Six hundred times a year we close the rear of a frameless servo motor with a part that also carries the shaft's rear bearing, a brake and the motor's socket. From the motor housing's end face, which has a 94 mm bore, a 106 mm outside and six M3 threads 9 mm deep on a 100 mm circle, the 32 mm bearing reaches from 3 mm inside to 6 mm outside with a 1 mm wave spring behind it, and the brake, 66 mm across with three M3 screws on a 58 mm circle, seats 9 mm outside and reacts 4 N m. The rotor has only 0.5 mm of air round it; the stator's leads must get from the winding to a 25 mm square socket that faces sideways, with four M3 screws on a 28 mm circle.

With 0.5 mm of air gap, the bearing must be true to the housing's bore. I turn the part from 6061 and cut the 94 mm spigot and the 32 mm bearing seat in one chucking. The seat is 10 mm deep: 9 for the bearing, 1 for the spring.

The plate is 9 mm thick, and a lip 2 mm high centres the brake. The socket needs depth beside the brake, so I start from a collar 27 mm long and mill it away except for a lug 30 mm wide. Its flat face takes the socket, with a pocket 14 mm across and 15 deep for the terminals.

A ring channel, 12 wide and 5 deep, gives the leads room over the winding. A 10 mm hole takes them on into the lug, so none of them runs outside. Six counterbored M3 screws hold the shield on the housing.

CAD program (CadQuery, mm):

```python
"""End shield. The stator's leads lie in its ring channel and come out through the lug, where they are crimped to the flanged socket."""

import cadquery as cq

MOTOR_D = 106
STATOR_D = 94
SHIELD_T, SHIELD_SPIGOT, SHIELD_PCD, SHIELD_LIP, SHIELD_SINK = 9, 3, 100, 2, (7, 3)  # the lip centres the brake
WIRE_CHANNEL, WIRE_HOLE = (77, 12, 5), (40, 10)  # over the end winding: circle, width, depth; on to the socket: radius, diameter
LUG_W = 30
LUG_L = 27
LUG_R = 51
MOTOR_SOCKET_Z = 14
MOTOR_SOCKET_PCD = 28
TERMINAL_ROOM = (14, 15)
REAR_SEAT_H = 10
BRAKE_D = 66
BRAKE_PCD = 58
PITCH = {2.5: 0.45, 3: 0.5, 4: 0.7, 5: 0.8, 6: 1, 8: 1.25, 10: 1.5, 12: 1.75}
TAP_DRILL = {2.5: 2.05, 3: 2.5, 4: 3.3, 5: 4.2, 6: 5, 8: 6.8, 10: 8.5, 12: 10.2}
CLEARANCE = {2.5: 2.9, 3: 3.4, 4: 4.5, 5: 5.5, 6: 6.6, 8: 9, 10: 11}
LUG_THREAD = (3, 6.5)


def above(z):
    return cq.Workplane("XY", origin=(0, 0, z))


LUG_FACE = cq.Workplane(cq.Plane(origin=(0, -LUG_R, MOTOR_SOCKET_Z), xDir=(1, 0, 0), normal=(0, -1, 0)))


def shield_body():
    motor_r, spigot_r, brake_r = MOTOR_D / 2, (STATOR_D - 0.03) / 2, BRAKE_D / 2
    lip_z, seat_z = SHIELD_T + SHIELD_LIP, REAR_SEAT_H - SHIELD_SPIGOT
    return (
        cq.Workplane("XZ")
        .polyline([
            (16, -SHIELD_SPIGOT + 0.5), (16.5, -SHIELD_SPIGOT),
            (spigot_r - 0.5, -SHIELD_SPIGOT), (spigot_r, -SHIELD_SPIGOT + 0.5), (spigot_r, 0),
            (motor_r - 0.3, 0), (motor_r, 0.3),
            (motor_r, LUG_L - 0.5), (motor_r - 0.5, LUG_L),
            (brake_r + 0.5, LUG_L), (brake_r + 0.5, lip_z), (brake_r, lip_z - 0.5), (brake_r, SHIELD_T),
            (13, SHIELD_T), (13, seat_z), (16, seat_z),  # seat for a 6002 bearing and its wave spring
        ])
        .close()
        .revolve(360, (0, 0, 0), (0, 1, 0))
    )


circle, width, depth = WIRE_CHANNEL
thread, thread_depth = LUG_THREAD

around_lug = (
    above(SHIELD_T + SHIELD_LIP)
    .circle(MOTOR_D)
    .extrude(LUG_L)
    .cut(above(0).center(0, -MOTOR_D / 2).rect(LUG_W, MOTOR_D).extrude(2 * LUG_L))
)
beyond_lug = LUG_FACE.rect(2 * MOTOR_D, 2 * MOTOR_D).extrude(MOTOR_D)
wire_channel = above(-SHIELD_SPIGOT).circle((circle + width) / 2).circle((circle - width) / 2).extrude(depth)
wire_hole = (
    above(-SHIELD_SPIGOT)
    .center(0, -WIRE_HOLE[0])
    .circle(WIRE_HOLE[1] / 2)
    .extrude(SHIELD_SPIGOT + MOTOR_SOCKET_Z)
)

shield = shield_body().cut(around_lug).cut(beyond_lug).cut(wire_channel).cut(wire_hole)

# Blind threads, drilled three pitches deeper.
shield = (
    shield.copyWorkplane(LUG_FACE)
    .pushPoints([(0, 0)])
    .hole(*TERMINAL_ROOM)
    .copyWorkplane(LUG_FACE)
    .polarArray(MOTOR_SOCKET_PCD / 2, 45, 360, 4)
    .cboreHole(TAP_DRILL[thread], thread, thread_depth, thread_depth + 3 * PITCH[thread])
)

shield = (
    shield.copyWorkplane(above(SHIELD_T + SHIELD_LIP))
    .polarArray(SHIELD_PCD / 2, 0, 360, 6)
    .cboreHole(CLEARANCE[3], *SHIELD_SINK)
    .copyWorkplane(above(SHIELD_T))
    .polarArray(BRAKE_PCD / 2, 30, 360, 3)
    .hole(3)
)

result = shield
```
